The door of a bench storage cabinet needs a window, so that users can see the contents and read a hygrometer stuck to its inner face. Take the centre of the pane as datum.

Four frame bars leave an opening of 330 x 330 mm. Each has a groove 5 mm wide and 7 mm deep facing the opening. The grooves stop at the corner pieces, which fill the corners and reach 0.3 mm into the opening from both edges. A rubber U-seal runs round the whole edge, corners included. It is 0.8 mm thick plus small ribs, and will be moulded to suit the pane.

A cam lock sits 148 mm from the centre toward the free side, at mid-height. Its barrel is 19 mm across with two vertical flats 16 mm apart, and must not turn with the key. It can pull on the pane with 18 N.

Gas inside reaches 300 Pa at most. The whole cabinet has a tight mass limit. Expect 5 to 40 °C and mild detergent, and plan for 2,000 a year.

The pane must be clear, light and strong enough for 300 Pa. I use 3 mm acrylic. It weighs about 0.42 kg (0.117 m² x 3 mm x 1,190 kg/m³), where glass of that thickness would weigh 0.88 kg. Acrylic takes mild detergent but not alcohol. Laser cutting makes the outline and the lock hole without a tool.

The gas stresses the sheet to about 1 MPa (0.287 x 0.0003 MPa x 330² / 3²), so thickness is set by the groove: 3 mm plus two 0.8 mm lips makes 4.6 mm in 5 mm, and the seal's ribs take up the rest.

The sheet measures 342 mm each way and laps 6 mm into every groove, leaving 1 mm at the bottom for the seal. Each corner has a 7 mm square notch, which clears the corner piece by 0.7 mm, so that the seal is squeezed there.

The lock hole is 19.3 mm across with flats 16.3 mm apart. The flats stop the barrel from turning with the key.

The model, in OpenSCAD:

```openscad
// Door pane.

$fn = 96;

SIZE = 400;
FRAME = 35;
OPENING = SIZE - 2 * FRAME;
PANEL_T = 3;
LAP = 6;
NOTCH_GAP = 1;
LOCK_Y = 148;
LOCK_D = 19;
LOCK_FLATS = 16;

// Laps into four grooves and is notched round the corner mouldings.
module panel_outline(width) {
    square([width + 2 * LAP, OPENING - 2 * NOTCH_GAP], center = true);
    square([width - 2 * NOTCH_GAP, OPENING + 2 * LAP], center = true);
}

// Children are the openings.
module panel(width) {
    linear_extrude(PANEL_T, center = true)
        difference() {
            panel_outline(width);
            children();
        }
}

module lock_barrel(play = 0) {
    intersection() {
        circle(d = LOCK_D + play);
        square([LOCK_FLATS + play, 2 * LOCK_D], center = true);
    }
}

panel(OPENING)
    translate([LOCK_Y, 0])
        lock_barrel(0.3);  // standard cam lock hole, 19 with flats at 16
```
